Design the body of a DIN rail end clamp; 500,000 a year, with one side action in the tool. Datum: rail centreline x = 0, panel z = 0.

- Rail: 34.7 to 35.3 mm over the lips, lip tops at z = 7.5, lips 1 or 1.5 mm thick, trough walls 25 mm apart inside on the 1 mm rail.
- Two upright screws at x = -21.7 and 6.6: thread 2.9 mm, length 13 mm, head 5.5 mm, plain point 2.3 × 3 mm. Driven from above, they must lock the body to the rail.
- Terminal blocks bear on both side faces, up to z = 45.
- Two marker tags, foot 6.2 × 0.4 mm and 8 mm long, slide in along the rail.

It goes on by hand with 50 N at most, then holds 100 N along the rail once locked. Live parts sit alongside: insulating, UL 94 V-2. Room: 12 mm along the rail, 65 mm across, z = 60.

Going on by hand and holding 100 N call for a jaw that is soft until the screws load it. I mould the body in unfilled PA6, V-2 grade, because the jaw's spring loop, 0.8 to 0.9 mm thick, has to bend by several per cent.

A rigid hook takes the right lip and the jaw the left. Ramps of 35° in both slots wedge on 1 mm lips and multiply the squeeze; a step before each ramp meets 1.5 mm lips. The left screw presses a cam on the jaw. The right one swings a wedge foot, whose toe is drawn 0.2 mm off the trough wall of the 1 mm rail.

The tool opens along the 10 mm width and parts in a 2 mm web, with pockets 4 mm deep on both sides. All three bores, one of them spare, are upright and step down, so one slide forms them. The 2.4 mm pilots let the screws form their own threads. The tower rises to z = 51.5 to back the blocks, and both tag grooves run along the width.

CAD program (FreeCAD, mm):

```python
"""Body."""

import FreeCAD as App
import Part
from FreeCAD import Vector
from math import atan2, cos, degrees, radians, sin, tan

RAIL_W = 35
TROUGH_W = 27
RAIL_H = 7.5
RAIL_T = 1
LIP_Z = RAIL_H - RAIL_T
LENGTH, WIDTH, HEIGHT = 55.5, 10, 50
WALL, CORNER_R, ROOT_R, DRAFT = 1.1, 0.3, 0.2, 0.5
WEB = 2  # in the middle
HALF = WIDTH / 2
LEFT, TOP = -28.6, 51.5
RIGHT, SOLE = LEFT + LENGTH, TOP - HEIGHT
LOW, HIGH = 23.3, 35  # tops of the two shoulders and of the two level ribs
TOWER_L, TOWER_R, TOWER_LEAN = -16.2, 11.4, 0.5
BLOCK_L, BLOCK_NOSE, BLOCK_SOLE, BRIDGE, FLOOR_T = -5.9, -6.8, 7.9, 14.2, 1.3
BRACE_FOOT, BRACE_T, BRACE_ANGLE = (-21.3, 13.7), 1.3, 30
LIP_X, CATCH_Z = RAIL_W / 2, RAIL_H - 1.6
HOOK_X, JAW_X = LIP_X + 0.3, -LIP_X - 0.25
RAMP_ANGLE, RAMP_LEAD = 35, 0.15  # a thin lip wedges on a ramp, a thick one butts on the step before it
RAMP_X = LIP_X - 0.15  # the ramps close on the narrowest rail, 34.7, and are drawn into a wider one, which springs the jaw
HOOK_ROOF, HOOK_SOLE, HOOK_T, HEEL_X = 8.3, 3.2, 1.5, 14.5
LOOP_ROOF, SPRING_T, NECK_X, LEG_X, NOTCH_TOP = 12.1, 0.8, -18.9, -26.2, 5
JAW_BACK, JAW_NOSE, POST_END = -21, -16.7, 6.5
JAW_SOLE = 4.1  # the strap runs on under it and folds up to the tooth
ARCH_L, ARCH_R, ARCH_ROOF = 5.1, 12.35, 14.7
TOE_X = TROUGH_W / 2 - RAIL_T - 0.2  # the toe just runs clear of the wall of the trough
CAM_W, JAW_CREST, WEDGE_CREST = 5, (-22.4, 6), (6.85, 9)  # cams in the middle of jaw and wedge foot, for the screws' points
GUSSET_R = 1.5
GROOVE_W, GROOVE_DEPTH, GROOVE_LIP = 6.4, 3.1, 0.25
RIDGE_D, RIDGE_PITCH, STOP_H, STOP_T = 0.8, 1.8, 0.5, 1
TOP_GROOVE, SIDE_GROOVE, SIDE_TILT = (-6.8, TOP - GROOVE_DEPTH), (21.6, 28.7), 60
CRADLE = GROOVE_W / 2 + WALL  # half the width of the wall round a groove
SCREW_D = 2.9
OUTER_X, INNER_X, SPARE_X = -21.7, 6.6, 15.9
CHAMBER_D, SHAFT_D, BOSS_D, NECK_D = 5.8, 7.2, 8.2, 5
OUTER_STEP, INNER_STEP, SPARE_STEP, SHAFT_FLOOR = 17.8, 20.6, 21.4, 32  # where the bosses step down
PILOT_D, LEAD_IN = 2.4, 0.5  # the screws form their own thread in the necks, two diameters long or more
COLLAR_D, COLLAR_END = 4.2, LOOP_ROOF - 1  # the outer neck runs on under the roof of the loop
OUTER_SEAT, INNER_SEAT, SPARE_SEAT = 17.9, 21, 21.8  # flat seats for the heads
POST_X, BLOCK_R = OUTER_X - PILOT_D / 2, INNER_X - PILOT_D / 2  # post and centre block back the screws
PAD_D, MARK_DEPTH = 1.7, 0.05
PADS = [(LEFT + WALL, LOW - WALL), (-15, 50.3), (1.5, TOP - WALL), (BLOCK_L + WALL / 2, 46.9),
        (TOWER_L + WALL, HIGH - WALL / 2), (11.5, HIGH - WALL / 2), (11.7, LOW - WALL / 2), (RIGHT - WALL, LOW - WALL / 2),
        (RIGHT - WALL, 8.3), (10.9, 15.7), (3.9, 9.1), (-25, 3.7)]
MARKS = [(-25, 11.4, 2), (-5.9, 10.4, 1.4), (9.3, 11.2, 1.4), (13.2, 8.8, 1.4), (18, 4.8, 1.8), (20.3, 33.4, 2)]


def by_side_groove(along, up):
    """A point measured from the middle of the sloping groove's floor."""
    c, s = cos(radians(SIDE_TILT)), sin(radians(SIDE_TILT))
    return SIDE_GROOVE[0] + along * c + up * s, SIDE_GROOVE[1] - along * s + up * c


def lip_seat(wall):
    """Underside of a slot on the right: from its end wall down the ramp, past the corner of the lip, and over the step."""
    ramp = [(x, LIP_Z + (x - RAMP_X) * tan(radians(RAMP_ANGLE))) for x in (wall, RAMP_X - RAMP_LEAD)]
    return ramp + [(RAMP_X - RAMP_LEAD, CATCH_Z)]


SPRING_LEG = [(LEFT, LOOP_ROOF, 3), (LEG_X, 7.1, 2), (LEG_X, SOLE + WALL, 0.4), (LEFT + WALL, SOLE + WALL, 0.4),
              (LEFT + WALL, NOTCH_TOP, 0.3), (LEFT, NOTCH_TOP, 0.5), (LEFT, SOLE, 1)]  # with the notch for a screwdriver
JAW = [(-17.5, SOLE, 1.6), (-16.25, CATCH_Z, 0.25), *[(-x, z) for x, z in reversed(lip_seat(-JAW_X))],  # lead-in and tooth
       (JAW_X, RAIL_H), (JAW_NOSE, RAIL_H), (JAW_NOSE, 8.4, 0.6), (NECK_X + SPRING_T, 9.6, 1), (NECK_X + SPRING_T, BRIDGE, 1.6)]
CENTRE_BLOCK = [(BLOCK_L, BRIDGE, 0.3), (BLOCK_L, 12.1, 0.5), (BLOCK_NOSE, 11.3, 0.8), (BLOCK_NOSE, 9.8, 0.8),  # nose for EN 60715 G 32 rail
                (BLOCK_L, BLOCK_SOLE, 1), (BLOCK_R, BLOCK_SOLE, 1), (BLOCK_R, 11.5), (ARCH_L, 13), (ARCH_L, ARCH_ROOF, CORNER_R)]
WEDGE_FOOT = [(8.6, ARCH_ROOF, 0.6), (7.5, 9.6, 2), (7.4, 6.5), (7.1, 4.4, 0.6),
              (10.7, 3.2, 0.5), (TOE_X, 4.9, 0.5), (TOE_X, 5.6, 0.3),  # tip of the toe
              (11.3, 6.6), (9.7, ARCH_ROOF, 0.6)]
HOOK = [(ARCH_R, ARCH_ROOF, 0.4), (ARCH_R, RAIL_H, 1.2), (HEEL_X, RAIL_H, 0.1), (HEEL_X, HOOK_ROOF), (HOOK_X, HOOK_ROOF, 0.7),
        *lip_seat(HOOK_X), (15.3, CATCH_Z, 0.3),  # tip of the hook
        (17, HOOK_SOLE, 3.5), (20.6, HOOK_SOLE, 3.5), (RIGHT, 7.9, 1.5)]
SHOULDERS = [(RIGHT, 25.7, 1.5), (21.6, HIGH, 1), (TOWER_R + TOWER_LEAN, HIGH, 1), (TOWER_R, TOP, 0.9),
             (TOWER_L, TOP, 1.8), (TOWER_L, LOW, 1.5), (LEFT, LOW, 1.2)]
LOOP_WINDOW = [(-27.7, LOOP_ROOF, 0.35), (LEG_X + SPRING_T, 7.3, 2), (LEG_X + SPRING_T, SOLE + SPRING_T, 0.5),
               (-18.1, SOLE + SPRING_T, 0.8), (-17.3, 5.1, 0.6), (JAW_BACK, JAW_SOLE, 0.3), (JAW_BACK, 7.3, 1),
               (NECK_X - 0.1, 9.2, 1), (NECK_X - 0.1, LOOP_ROOF, 0.7),
               (POST_X, LOOP_ROOF), (POST_X, 8.5), (-23.4, POST_END, 0.5), (-24.3, POST_END, 0.5), (-26.6, LOOP_ROOF, 0.35)]
CAMS = [[(-19.5, 7.3), (-20.3, 7.9), (*JAW_CREST, 0.8), (-20.4, 4.4)],
        [(8.4, 12.2), (*WEDGE_CREST, 3), (7.7, 6.3)]]
GUSSET = [(ARCH_R - 2, ARCH_ROOF), (ARCH_R, ARCH_ROOF, GUSSET_R), (ARCH_R, ARCH_ROOF - 2), (ARCH_R + WALL / 2, ARCH_ROOF + WALL / 2)]
WEDGE_ROOM = [(8.3, 5.1), (10.3, 4.7), (10.4, 6.3), (9.4, 11.2)]
LOWER_ROOM = [(LEFT + WALL, LOW - WALL), (LEFT + WALL, BRACE_FOOT[1]), (-20, BRACE_FOOT[1]), (-17, BRIDGE + FLOOR_T),
              (BLOCK_L + WALL, BRIDGE + FLOOR_T), (BLOCK_L + WALL, BLOCK_SOLE + FLOOR_T, 1), (ARCH_L - WALL, BLOCK_SOLE + FLOOR_T),
              (ARCH_L - WALL, ARCH_ROOF + HOOK_T, 1), (ARCH_R + WALL, ARCH_ROOF + HOOK_T, 1.4), (ARCH_R + WALL, HOOK_ROOF + HOOK_T),
              (HOOK_X + HOOK_T, HOOK_ROOF + HOOK_T, 1.5), (HOOK_X + HOOK_T, 3.5, 0.9), (RIGHT - WALL, 8.5), (RIGHT - WALL, LOW - WALL)]
UPPER_ROOM = [(TOWER_L + WALL, LOW, 3.5), (RIGHT - WALL, LOW), (RIGHT - WALL, 26.2), (*by_side_groove(CRADLE, -WALL), 1.2),
              (18.5, 31.9, 1), (18.5, HIGH - WALL), (TOWER_R + TOWER_LEAN - WALL, HIGH - WALL), (TOWER_R - WALL, TOP - WALL),
              (TOP_GROOVE[0] + CRADLE, TOP - WALL), (TOP_GROOVE[0] + CRADLE, TOP_GROOVE[1] - WALL, 1.2),
              (TOP_GROOVE[0] - CRADLE, TOP_GROOVE[1] - WALL, 1.2), (TOP_GROOVE[0] - CRADLE, TOP - WALL), (TOWER_L + WALL, TOP - WALL)]
COLUMNS = [(TOWER_L + WALL, BLOCK_L), (BLOCK_L + WALL, INNER_X - WALL / 2),
           (INNER_X + WALL / 2, SPARE_X - WALL / 2), (SPARE_X + WALL / 2, RIGHT)]  # between the upright ribs
GROOVE_SIDE = [(GROOVE_W / 2, 0), (GROOVE_W / 2, 0.9), (GROOVE_W / 2 - GROOVE_LIP, 1.2), (3.5, 2.8, 0.8), (4.8, GROOVE_DEPTH + 0.3)]
GROOVES = [App.Placement(Vector(x, 0, z), App.Rotation(Vector(0, 1, 0), tilt))
           for (x, z), tilt in ((TOP_GROOVE, 0), (SIDE_GROOVE, SIDE_TILT))]


def takes_draft(p, q):
    """The wall between two corners is no seat for a lip of the rail; a wall that runs into a rounding is drafted with it."""
    x, z = (p[0] + q[0]) / 2, (p[1] + q[1]) / 2
    sharp = len(p) == 2 and len(q) == 2
    seat = sharp and abs(abs(x) - LIP_X) < 0.5 and CATCH_Z + 0.1 < z < RAIL_H + 0.1
    return not seat


def corners(points, y, shift):
    """Start, middle, end, centre and turn of each corner at the depth y, with the drafted walls moved outward by shift."""
    found = []
    for p, q, n in zip(points[-1:] + points[:-1], points, points[1:] + points[:1]):
        u = Vector(q[0] - p[0], 0, q[1] - p[1]).normalize()
        v = Vector(n[0] - q[0], 0, n[1] - q[1]).normalize()
        turn = atan2(u.x * v.z - u.z * v.x, u.dot(v))
        before = shift if takes_draft(p, q) else 0
        after = shift if takes_draft(q, n) else 0
        tip = Vector(q[0], y, q[1]) + (u * after - v * before) * (1 / sin(turn))
        if len(q) == 2:
            found.append((tip, tip, tip, tip, 0))
            continue
        radius = q[2] + (shift if turn > 0 else -shift)
        length = radius * tan(abs(turn) / 2)
        inward = (v - u).normalize()
        centre = tip + inward * (radius / cos(turn / 2))
        found.append((tip - u * length, centre - inward * radius, tip + v * length, centre, turn))
    return found


def outline(found):
    """A face inside the corners."""
    edges = []
    for (start, middle, end, centre, turn), following in zip(found, found[1:] + found[:1]):
        if turn:
            edges.append(Part.Arc(start, middle, end).toShape())
        edges.append(Part.makeLine(end, following[0]))
    return Part.Face(Part.Wire(edges))


def contour(points):
    """A face inside the points, with its corners rounded."""
    return outline(corners(points, 0, 0))


def drafted(points, rear, front, taper, neutral=0):
    """A solid between two depths that has the given contour at the neutral depth and narrows to the front by the taper."""
    slope = tan(radians(taper))
    a = corners(points, rear, (rear - neutral) * slope)
    b = corners(points, front, (front - neutral) * slope)
    faces = [outline(a), outline(b)]
    for i in range(len(points)):
        start, middle, end, centre, turn = a[i - 1]
        if turn:
            side = Part.makeLine(start, b[i - 1][0])
            faces.append(side.revolve(centre, Vector(0, -1 if turn > 0 else 1, 0), degrees(abs(turn))))
        faces.append(Part.Face(Part.makePolygon([end, a[i][0], b[i][0], b[i - 1][2], end])))
    solid = Part.makeSolid(Part.makeShell(faces))
    solid.fix(1e-7, 1e-7, 1e-7)
    return solid


def symmetric(side):
    """The points of a contour from its right-hand side."""
    return side + [(-x, *rest) for x, *rest in reversed(side)]


def clipped(points, foot, angle):
    """The part of a contour on the left of the line through foot at the angle."""
    c, s = cos(radians(angle)), sin(radians(angle))
    side = [round((p[1] - foot[1]) * c - (p[0] - foot[0]) * s, 9) for p in points]
    kept = []
    for i, q in enumerate(points):
        p, a, b = points[i - 1], side[i - 1], side[i]
        if a * b < 0:
            t = a / (a - b)
            kept.append((p[0] + (q[0] - p[0]) * t, p[1] + (q[1] - p[1]) * t))
        if b >= 0:
            kept.append(q)
    # Points in the middle of a straight wall are no corners
    return [q for p, q, n in zip(kept[-1:] + kept[:-1], kept, kept[1:] + kept[:1])
            if abs((q[0] - p[0]) * (n[1] - q[1]) - (q[1] - p[1]) * (n[0] - q[0])) > 1e-6]


def between(points, left, right):
    """The part of a contour between two uprights."""
    return clipped(clipped(points, (left, 0), -90), (right, 0), 90)


def pockets():
    """The contours of the pockets between rim, ribs and brace, with rounded corners."""
    angle = radians(BRACE_ANGLE)
    brace_sole = (BRACE_FOOT[0] + BRACE_T * sin(angle), BRACE_FOOT[1] - BRACE_T * cos(angle))
    over_brace = clipped(LOWER_ROOM, BRACE_FOOT, BRACE_ANGLE)
    under_brace = clipped(clipped(LOWER_ROOM, (BLOCK_L, 0), 90), brace_sole, BRACE_ANGLE + 180)
    under_rib = clipped(UPPER_ROOM, (0, HIGH - WALL), 180)
    over_rib = clipped(UPPER_ROOM, (0, HIGH), 0)
    cells = [WEDGE_ROOM, between(over_brace, LEFT, TOWER_L), between(over_brace, *COLUMNS[0]), under_brace]
    cells += [between(LOWER_ROOM, *column) for column in COLUMNS[1:]]
    cells += [between(under_rib, *column) for column in COLUMNS]
    cells += [between(over_rib, *column) for column in COLUMNS[:3]]
    return [[p if len(p) > 2 else (*p, CORNER_R) for p in cell] for cell in cells]


def pocket(points):
    """The room in a pocket, with rounded roots."""
    room = drafted(points, -WEB / 2, -HALF - 1, -DRAFT)
    roots = [e for e in room.Edges if all(abs(v.Y + WEB / 2) < 1e-4 for v in e.Vertexes)]
    return room.makeFillet(ROOT_R, roots)


def turned(x, profile):
    """A round body about the upright at x, from (diameter, z) listed downward."""
    points = [Vector(x, 0, profile[-1][1]), *[Vector(x + d / 2, 0, z) for d, z in reversed(profile)], Vector(x, 0, profile[0][1])]
    face = Part.Face(Part.makePolygon(points + points[:1]))
    return face.revolve(Vector(x, 0, 0), Vector(0, 0, 1), 360)


def core_pins(top):
    """The three stepped bores, as pins that hang from the height top."""
    def tapered(d, upper, lower):
        return [(d, upper), (d - 2 * (upper - lower) * tan(radians(DRAFT)), lower)]

    def screw_hole(mouth, seat, end):
        return [*tapered(CHAMBER_D, mouth, seat), (SCREW_D + 0.2, seat), *tapered(PILOT_D, seat - LEAD_IN, end - 0.1)]

    return [turned(OUTER_X, [(CHAMBER_D, top), *screw_hole(LOW, OUTER_SEAT, COLLAR_END)]),
            turned(INNER_X, [(SHAFT_D, top), *tapered(SHAFT_D, TOP, SHAFT_FLOOR + 0.5), *screw_hole(SHAFT_FLOOR, INNER_SEAT, ARCH_ROOF)]),
            turned(SPARE_X, [(CHAMBER_D, top), *screw_hole(HIGH, SPARE_SEAT, HOOK_ROOF)])]


def groove_cores():
    """The room in both marker grooves; it widens to the front, because of the stop at the rear end."""
    slope = tan(radians(DRAFT))
    core = drafted(symmetric(GROOVE_SIDE), HALF + 1, -HALF - 1, -DRAFT, neutral=-HALF)
    ridges = [Part.makeCone(RIDGE_D / 2 - slope, RIDGE_D / 2 + (WIDTH + 1) * slope, WIDTH + 2,
                            Vector(x, -HALF - 1, 0), Vector(0, 1, 0))
              for x in (-RIDGE_PITCH / 2, RIDGE_PITCH / 2)]
    stop = Part.makeBox(2 * CRADLE, STOP_T + 2, 2 * STOP_H, Vector(-CRADLE, HALF - STOP_T, -STOP_H))
    core = core.cut(ridges).cut(stop)
    return [core.transformed(place.toMatrix()) for place in GROOVES]


def neck(step, end):
    return [(BOSS_D, step), (NECK_D, step - 1.3), (NECK_D, end)]


# Front half of the outline; the window frees the spring leg
half = drafted(SPRING_LEG + JAW + CENTRE_BLOCK + WEDGE_FOOT + HOOK + SHOULDERS, 0, -HALF, DRAFT)
half = half.cut(drafted(LOOP_WINDOW, 1, -HALF - 1, -DRAFT))

# Pockets between rim, ribs and brace, with rounded corners and rib roots
half = half.cut([pocket(points) for points in pockets()])

# Cams and gusset, and the rear half
half = half.fuse([contour(points).extrude(Vector(0, -CAM_W / 2, 0)) for points in (*CAMS, GUSSET)]).removeSplitter()
body = half.fuse(half.mirror(Vector(0, 0, 0), Vector(0, 1, 0))).removeSplitter()

# Bosses, each with a chamber for the head and a neck for the thread, and their bores
shaft = [(SHAFT_D + 2 * WALL, TOP - WALL + 0.1), (SHAFT_D + 2 * WALL, SHAFT_FLOOR - 0.7), (BOSS_D, SHAFT_FLOOR - 1.3)]
bosses = [turned(OUTER_X, [(BOSS_D, LOW - WALL / 2), *neck(OUTER_STEP, LOOP_ROOF + WALL), (COLLAR_D, COLLAR_END)]),
          turned(INNER_X, [*shaft, *neck(INNER_STEP, ARCH_ROOF + WALL / 2)]),
          turned(SPARE_X, [(BOSS_D, HIGH - WALL / 2), *neck(SPARE_STEP, HOOK_ROOF + WALL / 2)])]
body = body.fuse(bosses).removeSplitter()
body = body.cut(core_pins(TOP + 1)).removeSplitter()

# Ejector pads and marks
pads = [Part.makeCone(PAD_D / 2, PAD_D / 2 - HALF * tan(radians(DRAFT)), HALF, Vector(x, 0, z), Vector(0, -1, 0))
        for x, z in PADS]
body = body.fuse(pads).removeSplitter()
marks = [Part.makeCylinder(d / 2, MARK_DEPTH + 1, Vector(x, -HALF - 1, z), Vector(0, 1, 0)) for x, z, d in MARKS]
body = body.cut(marks)

# Marker grooves
body = body.cut(groove_cores()).removeSplitter()

result = body
Part.show(result)
```
